How far a damper's rod is pushed in at its end of the swing is set by this screw. It sits inside a stop sleeve, whose stop face is the datum; depths run outward.

The sleeve has a smooth 10 mm bore to 12.5 mm, a taper up to 11 mm, and an M12x1 thread from 15.5 mm to its end at 30.5 mm. A lock nut 4 mm thick goes on behind. The rod's tip has a flat end 3.2 mm across, 1 mm off the axis, and presses with up to 1.54 kN. The screw's front is normally 2 mm deep and must not pass the stop face by more than 0.5 mm. There is air at 6 bar in front, and it must not leak out. The user turns the screw from outside. Two per module make 3,000 a year.

1,540 N on a 3.2 mm flat is about 190 MPa, repeated at every second swing, so the screw is 42CrMo4. It is turned from both ends and blackened.

The front is a plain nose, 9.9 mm across and 14.5 mm long, that slides in the smooth bore. An O-ring of 1.5 mm cord sits in a groove 7.6 mm across and 2 mm wide, 3 mm behind the front. It has 1.2 mm of depth in the bore, so it is squeezed by a fifth. Free, it stands at 10.6 mm and passes the thread's 11 mm core unharmed.

The nose's length also limits the setting: the M12 thread reaches the end of the sleeve's when the front is level with the stop face, to within 0.5 mm. At 35 mm overall, the screw stands 2.5 mm beyond its lock nut as set. A broached hexagon socket, 6 mm across flats and 5 mm deep, takes the key.

CAD program (build123d, mm):

```python
"""Stroke screw. Sets how far the damper rod is pushed in. Origin in the face that the rod meets."""

import math
from build123d import *

POINT = 140  # point angle of the drills
LEAD = 0.5  # lead-in for seals and rings
RELIEF_DEPTH = 0.7
STROKE_M = 12
STROKE_L = 35
NOSE_D = 9.9
NOSE_L = 14.5
NOSE_GROOVE = (7.6, 2)
NOSE_GROOVE_FROM = 3
SOCKET_AF, SOCKET_DEPTH, SOCKET_DRILLED = 6, 5, 6.5


def cone_height(d, angle=POINT):
    return d / 2 / math.tan(math.radians(angle / 2))


def hole(*steps):
    """A stepped hole that goes down from z = 0; each step is (across, deep)."""
    outline, z = [(0, 0)], 0
    for d, depth in steps:
        outline += [(d / 2, -z), (d / 2, -depth)]
        z = depth
    with BuildPart() as tool:
        with BuildSketch(Plane.XZ):
            Polygon(*outline, (0, -z - cone_height(d)), align=None)
        revolve(axis=Axis.Z)
    return tool.part


def section(*points):
    """Half section about z, from (radius, z) corners; a third number is the radius of the arc that leads there."""
    with BuildSketch(Plane.XZ) as sketch:
        with BuildLine():
            for a, b in zip(points, points[1:] + points[:1]):
                if len(b) > 2:
                    RadiusArc(a[:2], b[:2], b[2])
                else:
                    Line(a[:2], b)
        make_face()
    return sketch.sketch


nose, thread, groove = NOSE_D / 2, STROKE_M / 2, NOSE_GROOVE[0] / 2
groove_to = NOSE_GROOVE_FROM + NOSE_GROOVE[1]
with BuildPart() as screw:
    revolve(section(
        (0, 0), (nose - LEAD, 0), (nose, LEAD), (nose, NOSE_GROOVE_FROM), (groove, NOSE_GROOVE_FROM), (groove, groove_to),
        (nose, groove_to), (nose, NOSE_L), (thread, NOSE_L + thread - nose), (thread, STROKE_L - RELIEF_DEPTH),
        (thread - RELIEF_DEPTH, STROKE_L), (0, STROKE_L)), Axis.Z)
    with Locations((0, 0, STROKE_L)):
        add(hole((SOCKET_AF, SOCKET_DRILLED)), mode=Mode.SUBTRACT)
    with BuildSketch(Plane.XY.offset(STROKE_L)):
        RegularPolygon(SOCKET_AF / 2, 6, major_radius=False)
    extrude(amount=-SOCKET_DEPTH, mode=Mode.SUBTRACT)

result = screw.part
```
